The touch screen of a robot waiter hangs at the side of its tray frame, between two uprights. Two equal bars are to hold it, so we need 240 a year.

The uprights are polished stainless tubes, 12.7 mm square, with their centres 317.3 mm apart. Take the plane of their inner sides as datum. The screen's back lies in it, and the case stands outward. It measures 190 x 120 mm, weighs 0.4 kg, and has M4 threads 10 mm deep in its back, 150 mm apart along and 80 mm in height. A cable tee, 15 mm across, leaves the back 10 mm below the middle.

The figure's hand is close by, so at most 8 mm may stand inward, screw heads included. People press the screen with up to 50 N, sometimes right at its edge. Drinks get spilled here, and guests can touch everything.

With the screen's back level with the uprights' inner sides, a flat bar can lie across those sides and need no bend. It is laser-cut from 3.04 mm stainless steel 304, which can be welded to the uprights and polished with them, and stands up to spills.

The length of 317.3 mm takes each end to the middle of its tube, a lap of 6.35 mm for the weld. At 18 mm wide, the upper and lower bars leave 62 mm between them, where the tee comes out.

A press at the case's corner puts 50 N x 100/80 x 170/150 = 71 N on one screw, 77 mm from the tube. With hinged ends that is 3.9 N m, or about 190 MPa across the 4.5 mm hole, just under yield.

The two holes are 150 mm apart and give the M4 screws some play. Corners are rounded to 2 mm. The program draws the edges square; after cutting they must be chamfered by 0.3 mm for the guests' fingers, so the order has to say so.

CAD program (CadQuery, mm):

```python
"""Screen bar."""

import cadquery as cq

DECK = 3.04
CLEAR = {3: 3.4, 4: 4.5, 5: 5.5, 6: 6.6, 8: 9}  # clearance holes, ISO 273
RACK_L = 330
RACK_TUBE = 12.7
SCREEN_HOLES = (150, 80)
SCREEN_BAR_W = 18
SIDES = (1, -1)  # right, left


def both(x, y):
    return [(s * x, y) for s in SIDES]


bar = (
    cq.Workplane("XY")
    .rect(RACK_L - RACK_TUBE, SCREEN_BAR_W)
    .extrude(DECK)
    .edges("|Z")
    .fillet(2)
    .faces(">Z")
    .workplane(origin=(0, 0, DECK))
    .pushPoints(both(SCREEN_HOLES[0] / 2, 0))
    .hole(CLEAR[4])
)

result = bar
```
